This is the barrel of a liquid chromatography column. It holds the packed bed, and a cap nut closes each end. Positions are from the middle of the bed.

1. Bed 150 mm long, 4.6 mm across, struck off flush with both ends.
2. At each end, a cup of 6.0 mm bore and 7.2 mm outside has its rim at 74.5 mm and may advance to 74.2 mm without touching. The barrel must close the cup's mouth with no more than 0.03 mm of gap a side. A soft ring and a screen in the cup press on the barrel's end with 2.3 kN.
3. The nuts are M8 x 0.75. Their first thread is at 69.6 mm and their mouth at 68.5 mm.
4. Oven clips take 8 mm round, at least 90 mm of it plain.
5. A 1/4 inch spanner, 4 mm thick, holds either end against 3 N m.
6. 600 bar in use; no permanent set at 750 bar. Water, methanol, acetonitrile.
7. A lasting mark for the inlet, visible beside the nut.
8. 20,000 a year, from a shop without deep-hole drilling.

A bore 33 diameters deep cannot be drilled in this shop, so the barrel is drawn 316L tube, 8 x 4.6 mm, sawn and turned at the ends.

Each end has a spigot 5.96 mm across and 0.8 mm long. It enters the 6.0 mm cup with 0.02 mm a side, and its shoulder at 74.2 mm leaves the cup its travel. The nut's thread is cut on the 8 mm barrel behind a 0.5 mm chamfer.

The spigot's 0.68 mm wall is the thinnest. At 750 bar its hoop stress is 75 x (2.98² + 2.3²) / (2.98² - 2.3²) = 296 MPa, and the clamp force can add 2.3 kN / 11.3 mm² = 204 MPa. Cold-drawn tube with a yield of 520 MPa or more carries the sum.

Flats 6.35 mm apart and 4.5 mm long are centred 57.5 mm from the middle. They leave 0.875 mm of wall, and 110 mm of plain barrel between the pairs. A vee groove at 65 mm, on one end only, marks the inlet.

The model, in build123d:

```python
"""Tube. Along Z, the middle of the bed at the origin, the inlet up."""

from build123d import *

BED_L, BED_D, TUBE_D = 150, 4.6, 8
CUP_D = 6  # the adaptor's cup
SPIGOT_D, SPIGOT_L = CUP_D - 0.04, 0.8  # enters that cup and shuts the sealing ring in
TUBE_CHAMFER = 0.5
TUBE_AF, TUBE_FLAT_L, TUBE_FLAT_X = 6.35, 4.5, 57.5  # for the 1/4 inch spanner of HPLC fittings
MARK_X, MARK_W, MARK_DEPTH = 65, 0.3, 0.25
TUBE_END = BED_L / 2
THREAD_X = TUBE_END - SPIGOT_L


def turned(*points):
    """Half section about Z from (diameter, z) corners."""
    with BuildSketch(Plane.XZ) as section:
        with BuildLine():
            Polyline([(d / 2, z) for d, z in points], close=True)
        make_face()
    return section.sketch


with BuildPart() as tube:
    revolve(turned((BED_D, 0), (TUBE_D, 0), (TUBE_D, THREAD_X - TUBE_CHAMFER), (TUBE_D - 2 * TUBE_CHAMFER, THREAD_X),
                   (SPIGOT_D, THREAD_X), (SPIGOT_D, TUBE_END), (BED_D, TUBE_END)), Axis.Z)
    with Locations((0, 0, TUBE_FLAT_X)), PolarLocations(TUBE_AF / 2, 2):
        Box(TUBE_D, TUBE_D, TUBE_FLAT_L, align=(Align.MIN, Align.CENTER, Align.CENTER), mode=Mode.SUBTRACT)
    mirror(about=Plane.XY)
    revolve(turned((TUBE_D, MARK_X - MARK_W / 2), (TUBE_D - 2 * MARK_DEPTH, MARK_X), (TUBE_D, MARK_X + MARK_W / 2)),
            Axis.Z, mode=Mode.SUBTRACT)

result = tube.part
```
